A prosthetic hand's soft forearm wrap needs its thumb-side edge faced against fraying. Heights are in mm from the wrist axis, negative toward the elbow; angles go round the half round from the palm-side flat, negative ones across it at 0.5 mm a degree.

The edge passes, with rounded corners, through 145° at −8, 100° at −8, 90° and 42° at −4, −13° at −32, −14.5° at −72, 25° at −96, 43° and 108° at −139.5, and 145° at −132. The wrap's outside is two half rounds of 29 mm radius, parted by flats 12 mm wide at the wrist, and opens 1.2° a side. A 16 mm pivot cap sits at 90°, height 0, 4 mm toward the back.

Two 30 mm tabs are sewn on from 28° toward the palm and two straps from 38° toward the back, upper edges at −32.5 and −73.5, pulling up to 58 N each. Keep clear beyond 145° for a key. Sweat; 150 a year.

The facing has to follow a long curved edge, carry tabs and straps and leave the back open. I cut it flat from 1 mm fabric, as one C-shaped piece that is then sewn onto the flat wrap.

Its outer edge is the wrap's own once both are rolled, except under the rear tab. Flat, the piece is 3.5 mm longer round than the wrap, since it lies 1.25 mm farther out over 159.5°; that is eased in evenly along the seam. The front arm is 13 mm wide at the back and 18 mm toward the palm. The elbow arm is 15 mm wide along the lowest part of the edge. Both arms end at 145°, which leaves the key its way.

On the palm side the piece widens into a flap, up to about 45 mm wide, because the tabs and straps pull there. A plain narrow binding would leave their stitches in the soft wrap alone. The flap's inner border lies at 70° to 72°, which puts about 17 mm of cloth under each strap. With the border at 38° to 49°, the front strap would have only 0 to 6 mm.

From 28° to the edge, the front tab has about 21 mm of cloth under it to take its stitches. Under the rear tab the wrap's edge slants away. Cloth that followed it would shrink from 20 mm at the tab's upper edge to nothing at its lower one. So the piece runs on there in a tongue, up to 22 mm past the wrap's edge and down to −105, in line with the edge above. The rear tab then has at least 21 mm of cloth under its whole width. The wrap's slanting edge is sewn to the underside of the tongue.

A round notch of 9 mm radius clears the pivot cap by 1 mm.

CAD program (FreeCAD, mm):

```python
"""Cuff edging."""

import math
import FreeCAD as App
import Part
from FreeCAD import Vector

PIVOT_BACK = 4  # the hinge lies so far behind the middle of the forearm
CUFF_FLAT, CUFF_TAPER = 12, 1.2  # the flat at the wrist; degrees a side
PAD_R = 22.5
PAD_T = 2
FRAME_T = 3
WRAP_T = 1.5
EDGING_T = 1
FRAME_R = PAD_R + PAD_T
WRAP_R = FRAME_R + FRAME_T
EDGING_R = WRAP_R + WRAP_T
WRAP_TOP, WRAP_END, WRAP_BACK_END, EDGING_WIDTH = -4, -139.5, -132, 15
GAP_FROM = 145
NEAR_EDGE = [(GAP_FROM, -8, 3), (100, -8, 0), (90, WRAP_TOP, 0), (42, WRAP_TOP, 30), (-13, -32, 4), (-14.5, -72, 3), (25, -96, 12), (43, WRAP_END, 30),
             (108, WRAP_END, 20), (GAP_FROM, WRAP_BACK_END, 0)]
# Under the rear tab, where the wrap's edge slants away, the edging runs on in a tongue
TAB_TONGUE = [(-15.5, -105, 4), (28.7, -105, 6)]
# The inner border lies far enough back to hold both straps
NEAR_EDGING = [*NEAR_EDGE[:5], *TAB_TONGUE, *NEAR_EDGE[7:], (GAP_FROM, WRAP_END + EDGING_WIDTH, 0), (72, WRAP_END + EDGING_WIDTH, 8),
               (70, -22, 9), (GAP_FROM, -21, 0)]
EAR_NOTCH = 9
# In the cuff, on the axis of its thumb-side half round
HALF = App.Placement(Vector(0, -CUFF_FLAT / 2, 0), App.Rotation(Vector(1, 0, 0), -CUFF_TAPER))


def rounded_polygon(corners):
    """A face through (x, y, corner radius)."""
    points = [Vector(x, y, 0) for x, y, _ in corners]
    bends = []  # the start, middle and end of each corner's arc
    for i, (corner, (_, _, radius)) in enumerate(zip(points, corners)):
        if not radius:
            bends.append((corner, corner, corner))
            continue
        back = (points[i - 1] - corner).normalize()
        ahead = (points[(i + 1) % len(points)] - corner).normalize()
        half_angle = back.getAngle(ahead) / 2
        reach = radius / math.tan(half_angle)
        middle = corner + (back + ahead).normalize() * (radius / math.sin(half_angle) - radius)
        bends.append((corner + back * reach, middle, corner + ahead * reach))
    edges = []
    for i, (start, middle, end) in enumerate(bends):
        edges.append(Part.makeLine(bends[i - 1][2], start))
        if corners[i][2]:
            edges.append(Part.Arc(start, middle, end).toShape())
    return Part.Face(Part.Wire(edges))


def unrolled(angle, z, radius):
    """Where a point lies in the flat pattern: so far round from the back's flat, and its height along the half round."""
    return radius * math.radians(180 - angle), z


def on_cuff(round_by, z, radius, out):
    """Where a point of a flat pattern lies once it is rolled at that radius, and so far outside it, in the frame of HALF."""
    angle = min(max(round_by / radius, 0), math.pi)
    y = (radius + out) * math.sin(angle) + (round_by - angle * radius) * math.cos(angle)
    return Vector((radius + out) * math.cos(angle), -y, z)


def sleeve_of(inside, thickness, top=20, end=-160):
    """The half round with its flats, which run on past the cuff's middle plane."""
    outside, flat = inside + thickness, 20
    outline = Part.Wire([
        Part.Arc(Vector(-outside, 0, end), Vector(0, -outside, end), Vector(outside, 0, end)).toShape(),
        Part.makeLine(Vector(outside, 0, end), Vector(outside, flat, end)),
        Part.makeLine(Vector(outside, flat, end), Vector(inside, flat, end)),
        Part.makeLine(Vector(inside, flat, end), Vector(inside, 0, end)),
        Part.Arc(Vector(inside, 0, end), Vector(0, -inside, end), Vector(-inside, 0, end)).toShape(),
        Part.makeLine(Vector(-inside, 0, end), Vector(-inside, flat, end)),
        Part.makeLine(Vector(-inside, flat, end), Vector(-outside, flat, end)),
        Part.makeLine(Vector(-outside, flat, end), Vector(-outside, 0, end)),
    ])
    return Part.Face(outline).extrude(Vector(0, 0, top - end))


def rolled(pattern, inside, thickness):
    """A flat pattern rolled round the forearm."""
    radius, walls = inside + thickness / 2, []
    for edge in pattern.OuterWire.Edges:
        count = max(6, round(edge.Length / 1.5))
        flat = edge.discretize(Number=count + 1)
        rims = []
        for out in (-thickness, thickness):
            rim = Part.BSplineCurve()
            rim.interpolate(Points=[on_cuff(p.x, p.y, radius, out) for p in flat],
                            Parameters=[float(k) for k in range(count + 1)])
            rims.append(rim.toShape())
        walls.append(Part.makeRuledSurface(*rims))
    shell = Part.makeCompound(walls)
    shell.sewShape()
    pieces, _ = sleeve_of(inside, thickness).generalFuse([shell])
    part = min(pieces.Solids, key=lambda solid: solid.BoundBox.ZLength)
    return part.transformed(HALF.toMatrix())


def cuff_pattern(corners, radius):
    return rounded_polygon([(*unrolled(angle, z, radius), r) for angle, z, r in corners])


def notched_pattern(corners, radius):
    """The pattern of a layer that is cut away round the thumb-side pivot."""
    side = HALF.multVec(Vector(0, -unrolled(90, 0, radius)[0], 0))
    pivot = HALF.inverse().multVec(Vector(0, side.y + PIVOT_BACK, 0))
    notch = Part.Face(Part.Wire(Part.makeCircle(EAR_NOTCH, Vector(-pivot.y, pivot.z, 0))))
    return cuff_pattern(corners, radius).cut(notch).Faces[0]


def edging_pattern(corners):
    return notched_pattern(corners, EDGING_R + EDGING_T / 2)


edging = rolled(edging_pattern(NEAR_EDGING), EDGING_R, EDGING_T)

result = edging
Part.show(result)
```
